A camera with its gimbal, 6 kg in all, hangs under a drone on rubber. You design the plate between them.

From the plate's centre, the camera's four M4 posts are screwed on underneath, on a 60 mm square. Four hanger rods of 8 mm pass through at x ±62.5, y ±45. On each rod the plate is held between two rubber balls, one above and one below. Each ball has a 15 mm foot, and a 12 mm neck that enters the plate by 0.9 mm. An 18 mm washer at the bottom of each rod must catch the plate if the rubber tears.

Worst load: a landing at 5.33 g, 314 N shared by the four rods. Rubber must not be cut by the plate in years of vibration. Outdoors, 200 a year, and as light as is sensible.

Two necks of 0.9 mm call for a plate of at least 1.8 mm, so I take 2 mm sheet. In aluminium 7075-T6 that is also strong enough.

The load travels from each post to the nearest rod, so the metal goes there: two bars, 24 mm wide, run from rod to rod past the posts, and two 12 mm ties hold them together. The middle is open. At a post, 78 N acts over 36 mm. The bar less its 4.5 mm screw hole has a section modulus of 19.5 x 2² / 6 = 13 mm³, so the stress is about 216 MPa in a hard landing, against a yield of about 500.

The rod holes are 12 mm, to fit the necks. They are smaller than the 18 mm washers, which therefore catch the plate.

It is laser-cut, then tumbled, because a raw edge would cut the rubber. Black anodising finishes it.

The model, in build123d:

```python
"""Payload plate. Two bowed bars from hanger to hanger, and two ties between them."""

import math
from build123d import *

THICK = 2.0
CLEAR = {3: 3.4, 4: 4.5}
LEG_ANGLES = (60, 120, 240, 300)
CLAMP_R = 125
DAMPER_NECK = 12
DAMPER_PITCH = 90
PAYLOAD_BAR = 24
PAYLOAD_TIE = 12
PAYLOAD_BLEND = 5
PAYLOAD_PITCH = 60


def sin(angle):
    return math.sin(math.radians(angle))


def cos(angle):
    return math.cos(math.radians(angle))


def polar(radius, angle, centre=(0, 0)):
    return (centre[0] + radius * cos(angle), centre[1] + radius * sin(angle))


def corners(width, length, centre=(0, 0)):
    return [(centre[0] + i * width / 2, centre[1] + j * length / 2) for i in (-1, 1) for j in (-1, 1)]


CLAMP_X, CLAMP_Y = polar(CLAMP_R, LEG_ANGLES[0])
HANGERS = corners(2 * CLAMP_X, DAMPER_PITCH)

with BuildPart() as plate:
    with BuildSketch() as sketch:
        Rectangle(PAYLOAD_PITCH + PAYLOAD_TIE, PAYLOAD_PITCH + PAYLOAD_BAR)
        for post, hanger in zip(corners(PAYLOAD_PITCH, PAYLOAD_PITCH), HANGERS):
            SlotCenterPoint((Vector(post) + Vector(hanger)) / 2, hanger, PAYLOAD_BAR)
        Rectangle(PAYLOAD_PITCH - PAYLOAD_TIE, PAYLOAD_PITCH - PAYLOAD_BAR, mode=Mode.SUBTRACT)
        fillet(sketch.vertices().filter_by(lambda v: abs(v.Y) < PAYLOAD_PITCH / 2 and abs(abs(abs(v.X) - PAYLOAD_PITCH / 2) - PAYLOAD_TIE / 2) < 0.01), PAYLOAD_BLEND)
        for spots, d in ((HANGERS, DAMPER_NECK), (corners(PAYLOAD_PITCH, PAYLOAD_PITCH), CLEAR[4])):
            with Locations(*spots):
                Circle(d / 2, mode=Mode.SUBTRACT)
    extrude(amount=THICK)

result = plate.part
```
